Behind the rear vents of a robot's head, a fan must draw out the heat of computer and display, and a loudspeaker must be heard; one part holds both, 100 times a year. It stands on a flat plate with two tapped M3 holes, 50 mm to either side of the middle. The vents, each of 21 holes of 7 mm, are centred 100 mm to either side and 54 mm above the plate, in a bowed wall whose inner face there lies about 30 mm behind the screw holes. The fan is 60 mm square and 15 deep, with M4 screws on a 50 mm square. The loudspeaker's frame is 52 mm square, with M3 screws on a 42 mm square, and its basket is 46 mm across and 32 deep. Together they weigh under 200 g.

Two light units at the same height call for no more than an angle: 2 mm DC01 sheet, laser cut, bent once and zinc plated. It is 280 mm wide and 92 mm high, so both frames lie fully on it.

Its upright stands 11 mm behind the screw holes, which leaves roughly 19 mm to the vents. The foot, 28 mm deep, points into the head, where a driver reaches its two screws from above.

The fan blows through a 57 mm opening. The loudspeaker's basket passes through a 48 mm one, so its frame can sit on the side toward the vents while its depth lies inside the head. The sheet alone would hold back only the higher tones from its back: the top edge is 38 mm from the loudspeaker's middle, and the lower tones of a voice would come round it and weaken those from the front.

With the gap to the vents open all round, about 3400 mm² would lead from the fan's opening back into the head, four times the 810 mm² of its vent, and much of the warm air would turn back. So each opening has a duct on the side toward the vents: PA12, 60 mm square inside with 5 mm walls, printed as a mirrored pair and bonded to the sheet. It follows the bowed wall 5 mm short of it, so it is about 8 mm deep at its outer side and 18 at its inner. The formed wall can stand 3 mm nearer than drawn or 1 mm farther, which leaves 2 to 6 mm; a strip of soft foam on the rim, 5 mm wide and 8 thick, closes them. The loudspeaker's duct also parts its front from its back.

Clinch nuts, four M4 and four M3, are pressed into the sheet, so nobody has to hold a nut behind it. They go in before the ducts are bonded, as the M4 nuts lie only 1 mm from a duct's walls.

The model, in build123d:

```python
"""Vent baffle. Holds the fan and the loudspeaker behind the head's vents.

The angle is steel sheet. The two ducts are PA12, bonded to it, and are drawn in one body with it.

Its origin lies on the plate, in the middle of the upright's face toward the vents, 11 mm behind the screw holes; y points into the head.
HEAD_Z, VENT_Z, BAFFLE_Y, BAFFLE_FOOT and CAB_HD are places in the whole robot, with z from the ground and y to the rear.
"""

from build123d import *

HEAD_Z = 986
TOP_T = 3
TOP_Z = HEAD_Z + 1
HEAD_FLOOR, ANGLE_T = TOP_Z + TOP_T, 2
BAFFLE_Y = 205
BAFFLE_HW = 140
BAFFLE_H = 92
VENT_Z = 1044
VENT_X = 100
BAFFLE_FOOT = [(x, 194) for x in (-50, 50)]
FAN = 60
FAN_PITCH = 50
SPEAKER = 52
SPEAKER_PITCH = 42
CAB_HD, CAB_BOW, WALL, DRAFT = 235, 740, 3, 1.5  # the head's rear wall: its outside at the rim, bow, thickness and lean
DUCT, DUCT_WALL, DUCT_GAP = 60, 5, 5  # 8 mm soft foam on the rim closes the gap to the wall
CLEAR = {3: 3.4, 4: 4.5, 5: 5.5, 6: 6.6, 8: 9}
CLINCH = {3: (4.2, 6.3, 1.5), 4: (5.4, 7.9, 2), 6: (8.7, 11, 4)}  # hole, across, high
SIDES = (-1, 1)


def grid(pitch_x, pitch_y, x=0, y=0):
    return [(x + i * pitch_x / 2, y + j * pitch_y / 2) for i in SIDES for j in SIDES]


def bent(points, thickness, radius):
    """The section of bent sheet about a centre line."""
    with BuildSketch() as section:
        with BuildLine():
            FilletPolyline(*points, radius=radius + thickness / 2)
        trace(line_width=thickness)
    return section.sketch


def holes(diameter, points):
    """A sketch of round holes."""
    with BuildSketch() as sketch:
        with Locations(*points):
            Circle(diameter / 2)
    return sketch.sketch


def head_angle(half_width, high, foot, feet):
    """An upright at y = 0 whose foot points to +y."""
    t = ANGLE_T
    with BuildPart() as angle:
        with BuildSketch(Plane.YZ):
            add(bent([(t / 2, high), (t / 2, t / 2), (foot, t / 2)], t, t))
        extrude(amount=half_width, both=True)
        extrude(holes(CLEAR[3], feet), amount=t, mode=Mode.SUBTRACT)
    return angle.part


def vent_duct(x, z):
    """A square duct from the upright toward the vents; its rim follows the head's bowed and leaning wall."""
    with BuildPart() as duct:
        with BuildSketch(Plane.XZ):
            with Locations((x, z)):
                Rectangle(DUCT + 2 * DUCT_WALL, DUCT + 2 * DUCT_WALL)
                Rectangle(DUCT, DUCT, mode=Mode.SUBTRACT)
        extrude(amount=CAB_HD - BAFFLE_Y)
        with Locations(Location((0, BAFFLE_Y - CAB_HD, HEAD_Z - HEAD_FLOOR), (-DRAFT, 0, 0)) * Pos(0, CAB_BOW, 0)):
            Cylinder(CAB_BOW - WALL - DUCT_GAP, 4 * BAFFLE_H, mode=Mode.INTERSECT)
    return duct.part


z = VENT_Z - HEAD_FLOOR
with BuildPart() as baffle:
    add(head_angle(BAFFLE_HW, BAFFLE_H, 28, [(x, BAFFLE_Y - y) for x, y in BAFFLE_FOOT]))
    with BuildSketch(Plane.XZ):
        add(holes(FAN - 3, [(VENT_X, z)]))
        add(holes(SPEAKER - 4, [(-VENT_X, z)]))
        add(holes(CLINCH[4][0], grid(FAN_PITCH, FAN_PITCH, VENT_X, z)))
        add(holes(CLINCH[3][0], grid(SPEAKER_PITCH, SPEAKER_PITCH, -VENT_X, z)))
    extrude(amount=-ANGLE_T, mode=Mode.SUBTRACT)
    for s in SIDES:
        add(vent_duct(s * VENT_X, z))

result = baffle.part
```
